- One of three gears that run between a central sun and a fixed ring in a small gearhead.
- Sun: 17 teeth, module 0.7, pressure angle 20 degrees, profile shift 0.2. Ring: 46 teeth, shift 0.35. The planet's axis is 11.2 mm from theirs.
- It turns on a caged set of 1 mm needles, 9 mm long, round a hardened 3 mm pin. The needles run directly in the gear.
- Thrust washers leave 9.5 mm along the axis.
- At worst 60 N at each mesh and 119 N on the pin; 2,660 rpm on the pin, both directions.
- Greased once for life.
- Teeth cannot be ground after hardening.
- 6,000 a year.

The ring fixes the tooth count: 0.7 x (46 - 14) / 2 = 11.2 mm, so 14 teeth mesh with it at equal shift. A shift of 0.35 also avoids undercut, which 14 plain teeth would have, and brings the sun's mesh to the same centre distance.

The gear is turned and hobbed from 16MnCr5, then case-hardened. With no grinding afterwards, each tooth is thinned by 0.04 mm to leave running room. The case is kept to 0.15 mm so that the tips stay tough inside.

At 9.2 mm wide the gear has 0.3 mm of play between the washers. Tooth bending is about 60 / (9.2 x 0.7 x 0.3) = 31 MPa, so wear and heat treatment matter more than strength.

The bore is the needles' outer raceway. It is honed to 5.008 mm within the case, which leaves 0.008 mm of nominal play. The wall from bore to tooth root is 1.8 mm.

CAD program (FreeCAD, mm):

```python
"""Planet gear."""

import FreeCAD as App
import Part
from FreeCAD import Vector
from math import acos, cos, degrees, pi, radians, sin, tan

EDGE, MOUTH, LEAD_IN = 0.2, 0.3, 0.4  # broken edges; chamfers of small and of large fits
PIN_D = 3
MODULE, PRESSURE_ANGLE, THINNING = 0.7, 20, 0.04
PLANET_Z = 14
PLANET_SHIFT = 0.35
PLANET_W = 9.2
NEEDLE_D = 1
NEEDLE_PLAY = 0.008
PLANET_BORE = PIN_D + 2 * NEEDLE_D + NEEDLE_PLAY  # the middle of 5 G6, the outer raceway of a cage K 3x5x9


def polar(r, angle):
    return Vector(r * cos(radians(angle)), r * sin(radians(angle)), 0)


def chamfered(corners):
    """Corners (diameter, z) or (diameter, z, chamfer) of a turned outline, as points on the XZ plane."""
    plain = [Vector(c[0] / 2, 0, c[1]) for c in corners]
    points = []
    for k, corner in enumerate(corners):
        sides = (plain[k - 1], plain[(k + 1) % len(plain)]) if len(corner) > 2 else ()
        points += [plain[k] + (side - plain[k]).normalize() * corner[2] for side in sides] or [plain[k]]
    return points


def half_section(corners):
    """The face that a turned piece is revolved from."""
    points = chamfered(corners)
    return Part.Face(Part.makePolygon(points + points[:1]))


def sleeve_corners(outside, bore, length, edge=EDGE, mouth=MOUTH):
    return [(bore, 0, mouth), (outside, 0, edge), (outside, length, edge), (bore, length, mouth)]


def tip_d(teeth, shift):
    return MODULE * (teeth + 2 + 2 * shift)


def tooth_flanks(teeth, shift, thinning, foot_r, top_r):
    """For each tooth its rising and its falling involute flank, as points; the first tooth stands on +x."""
    alpha = radians(PRESSURE_ANGLE)
    base_r = MODULE * teeth / 2 * cos(alpha)
    at_base = (pi / 2 + 2 * shift * tan(alpha) - thinning / MODULE) / teeth + tan(alpha) - alpha
    radii = [foot_r + (top_r - foot_r) * (k / 4) ** 1.4 for k in range(5)]
    rolls = [acos(min(base_r / r, 1)) for r in radii]
    flank = [(r, degrees(at_base - tan(roll) + roll)) for r, roll in zip(radii, rolls)]
    return [([polar(r, 360 * k / teeth - half) for r, half in flank], [polar(r, 360 * k / teeth + half) for r, half in flank[::-1]]) for k in range(teeth)]


def spline(points):
    curve = Part.BSplineCurve()
    curve.interpolate(points)
    return curve.toShape()


def toothed(flanks, crest_r, root_r):
    """The face of a gear's outline: flanks joined by arcs through each crest and root."""
    pitch = 360 / len(flanks)
    edges = []
    for k, (rising, falling) in enumerate(flanks):
        following = flanks[(k + 1) % len(flanks)][0][0]
        edges += [
            spline(rising),
            Part.Arc(rising[-1], polar(crest_r, pitch * k), falling[0]).toShape(),
            spline(falling),
            Part.Arc(falling[-1], polar(root_r, pitch * (k + 0.5)), following).toShape(),
        ]
    return Part.Face(Part.Wire(edges))


def spur_outline(teeth, shift, thinning):
    tip_r = tip_d(teeth, shift) / 2
    root_r = tip_r - 2.25 * MODULE
    return toothed(tooth_flanks(teeth, shift, thinning, root_r + 0.35 * MODULE, tip_r), tip_r, root_r)


PLANET = sleeve_corners(tip_d(PLANET_Z, PLANET_SHIFT), PLANET_BORE, PLANET_W, LEAD_IN)

blank = half_section(PLANET).revolve(Vector(0, 0, 0), Vector(0, 0, 1), 360)
blank.rotate(Vector(0, 0, 0), Vector(0, 0, 1), 180 / PLANET_Z)  # the seam lies in a gap between teeth
teeth = spur_outline(PLANET_Z, PLANET_SHIFT, THINNING).extrude(Vector(0, 0, PLANET_W))

result = blank.common(teeth)
Part.show(result)
```
